This part carries the rubber tread of a belt grinder's idler wheel and turns on two ball bearings. Positions are measured along the axis from mid-width.

- Tread: vulcanised to a plain cylinder, 171 mm across and 80 mm wide, at about 160 °C and 7 to 14 MPa. The mould can back the part from inside.
- Bearings: two 6204 (47 mm outside, 14 mm wide), centred 16.1 mm either side. They must stay in line and not creep at 35 °C.
- Each bearing sits between two DIN 472 circlips, 47 x 1.75 mm; their grooves are 49.5 mm across and 1.85 mm wide.
- Balancing fixture: four driving dogs, 9 mm square with a flat towards the axis, evenly spaced on a 140 mm circle, pass through the part.
- Load: 500 N radially at mid-width, plus 200 N up to 37.5 mm to either side, at 3,450 rpm.
- Mass: 1.1 kg at most.
- Quantity: 5,000 a year.

A solid body of this size would weigh over 4 kg in aluminium, so I open it into rim, web and boss. In A356 that comes to about 0.96 kg. Gravity die casting suits the 7 mm web and the yearly number; turning all over then gives true faces.

The web stands at mid-width, under the main load. The rim is 4 mm thick at its edge and thickens towards the web, where an off-centre load bends it most. Fillets of 4 and 5 mm ease the web into rim and boss.

The bore has no shoulders, so one pass cuts both P7 seats in line. Each is 14.1 mm long between its circlip grooves, and the bore opens to 48 mm between the inner two. The 55 mm boss leaves a 2.5 mm lip outside each outer groove, under the standard's 3.8; I accept that, since the loads given are radial.

The P7 fit alone does not rule out creep. The loosest seat and bearing grip by 6 µm at 20 °C, and by 35 °C the aluminium has outgrown the steel ring by about 7 µm, so nothing is left. I therefore have both outer rings fitted with a medium-strength bearing retaining compound, which holds them where the grip is lost and still lets a worn bearing be pressed out. It is wiped thinly onto the degreased seats after the tread is vulcanised, and kept out of the balls.

Four 9.5 mm windows clear the dogs and are drafted both ways from the web's middle, so the cores pull out.

CAD program (build123d, mm):

```python
"""Hub."""

from math import radians, tan
from build123d import *

WIDTH = 80  # takes a 75 wide abrasive belt, ISO 2976
RIM_D = 171
RIM_WALL = 4  # at its edge
RIM_FILLET = 4
WEB = 7  # at mid-width, the back mirrors the front
BOSS_D = 58  # at its end
BOSS_LENGTH = 55
BOSS_FILLET = 5
BOSS_CHAMFER = 1
TAPER = 1  # of rim and boss, a side
EDGE_BREAK = 0.5
SEAT_D = 47  # P7 housing seats for two 6204 C3 bearings, 20 x 47 x 14, ISO 15, set in retaining compound
SEAT_LENGTH = 14.1  # between two circlips: the inner one stops the bearing at its depth
RELIEF_D = 48  # between the seats
CLIP_D = 49.5  # grooves for DIN 472 circlips, 47 x 1.75
CLIP_WIDTH = 1.85
CLIP_LIP = 2.5
WINDOWS = 4
WINDOW = 9.5
WINDOW_CIRCLE = 140
WINDOW_DRAFT = 2
RIM_R = RIM_D / 2
BOSS_R = BOSS_D / 2
SEAT_R = SEAT_D / 2
RIM_Z, BOSS_Z, WEB_Z = WIDTH / 2, BOSS_LENGTH / 2, WEB / 2
MOUTH_R = RIM_R - RIM_WALL
RIM_ROOT_R = MOUTH_R - (RIM_Z - WEB_Z) * tan(radians(TAPER))
BOSS_ROOT_R = BOSS_R + (BOSS_Z - WEB_Z) * tan(radians(TAPER))
OUTER_CLIP_Z = BOSS_Z - CLIP_LIP - CLIP_WIDTH / 2
INNER_CLIP_Z = OUTER_CLIP_Z - SEAT_LENGTH - CLIP_WIDTH


def corners(sketch, *points):
    """The sketch's vertices nearest to the given (radius, z) points."""
    return [sketch.vertices().sort_by_distance(point)[0] for point in points]


def windows():
    """The four square cores through the web, drafted both ways from its middle."""
    with BuildPart() as cores:
        with BuildSketch():
            with PolarLocations(WINDOW_CIRCLE / 2, WINDOWS):
                Rectangle(WINDOW, WINDOW)
        extrude(amount=WEB, both=True, taper=-WINDOW_DRAFT)
    return cores.part


with BuildPart() as hub:
    with BuildSketch(Plane.XZ) as section:
        Polygon((SEAT_R, 0), (RIM_R, 0), (RIM_R, RIM_Z), (MOUTH_R, RIM_Z), (RIM_ROOT_R, WEB_Z),
                (BOSS_ROOT_R, WEB_Z), (BOSS_R, BOSS_Z), (SEAT_R, BOSS_Z), align=None)
        fillet(corners(section, (RIM_ROOT_R, WEB_Z)), RIM_FILLET)
        fillet(corners(section, (BOSS_ROOT_R, WEB_Z)), BOSS_FILLET)
        chamfer(corners(section, (BOSS_R, BOSS_Z)), BOSS_CHAMFER)
        chamfer(corners(section, (MOUTH_R, RIM_Z), (SEAT_R, BOSS_Z)), EDGE_BREAK)
        with Locations((0, OUTER_CLIP_Z), (0, INNER_CLIP_Z)):
            Rectangle(CLIP_D, CLIP_WIDTH, mode=Mode.SUBTRACT)
        mirror(about=Plane.XZ)
    revolve(axis=Axis.Z)
    Cylinder(RELIEF_D / 2, 2 * INNER_CLIP_Z, mode=Mode.SUBTRACT)
    add(windows(), mode=Mode.SUBTRACT)

result = hub.part
```
